Outrunner motors for a drone need a ring that holds their magnets and closes the magnetic circuit behind them. Measure from the ring's lower edge, in mm.
- Magnets: fourteen NdFeB arcs (remanence 1.3 T), 13 long, 4.3 wide, 1.5 thick, 0.62 g, outer radius 12.98, bonded inside from height 2 to 15.
- Rotor bell: its spigot, 25.96 across, enters the top by 3, its last 1 slotted for the magnets' ends, and is bonded.
- Stator inside: 22 across.
- Surroundings: the ring turns in a 30 hole and needs at least 0.8 clear all round. A fixed plate lies 1 below the lower edge.
- Speed: 10,200 rpm. Outdoor air passes through.
- Quantity: 40,000 a year.

The ring has to conduct flux, so it must be magnetic steel; aluminium would waste the magnets. Mild steel tube, turned and bored in one chucking, keeps bore and outside concentric. Nickel plating stops rust.

The bore is 26 mm, leaving a thin glue gap round magnets and spigot. The outside is 28 mm, for 1 mm of running clearance.

That makes the wall 1 mm, which is tight magnetically. With a gap of 0.48 mm the magnets give up to 1.3 x 1.5/1.98 = 1 T, and half a magnet's width of flux through 1 mm would come to about 2.1 T if it all stayed within the magnets' 13 mm. But the ring runs 2 mm past them at each end and the flux spreads into that steel too: over 17 mm the mean is 2.1 x 13/17 = 1.6 T. Mild steel saturates at about 2 T, so the wall carries the flux and little torque is lost. An outside of 28.4 mm would still leave the 0.8 mm of clearance that is needed, but it would add 2.4 g to each ring for little gain, so I keep 28 mm.

Strength is no concern. Each magnet pulls outward with about 9 N, which with the ring's own mass gives under 3 MPa of hoop stress. The length is 17 mm: 2 for the spigot above the magnets, 13 for the magnets and 2 below them.

The part in FreeCAD (millimetres):

```python
"""Magnet ring."""

import FreeCAD as App
import Part
from FreeCAD import Vector

MOTOR_D = 28
RING_LENGTH = 17
RING_WALL = 1
EDGE = 0.3


def turned(profile):
    """A solid of revolution about z from its (radius, z) outline."""
    points = [Vector(r, 0, z) for r, z in profile]
    face = Part.Face(Part.makePolygon(points + points[:1]))
    return face.revolve(Vector(0, 0, 0), Vector(0, 0, 1), 360)


RING_BORE = MOTOR_D - 2 * RING_WALL

inner, outer = RING_BORE / 2, MOTOR_D / 2

result = turned([(inner, 0), (outer - EDGE, 0), (outer, EDGE), (outer, RING_LENGTH), (inner + EDGE, RING_LENGTH), (inner, RING_LENGTH - EDGE)])
Part.show(result)
```
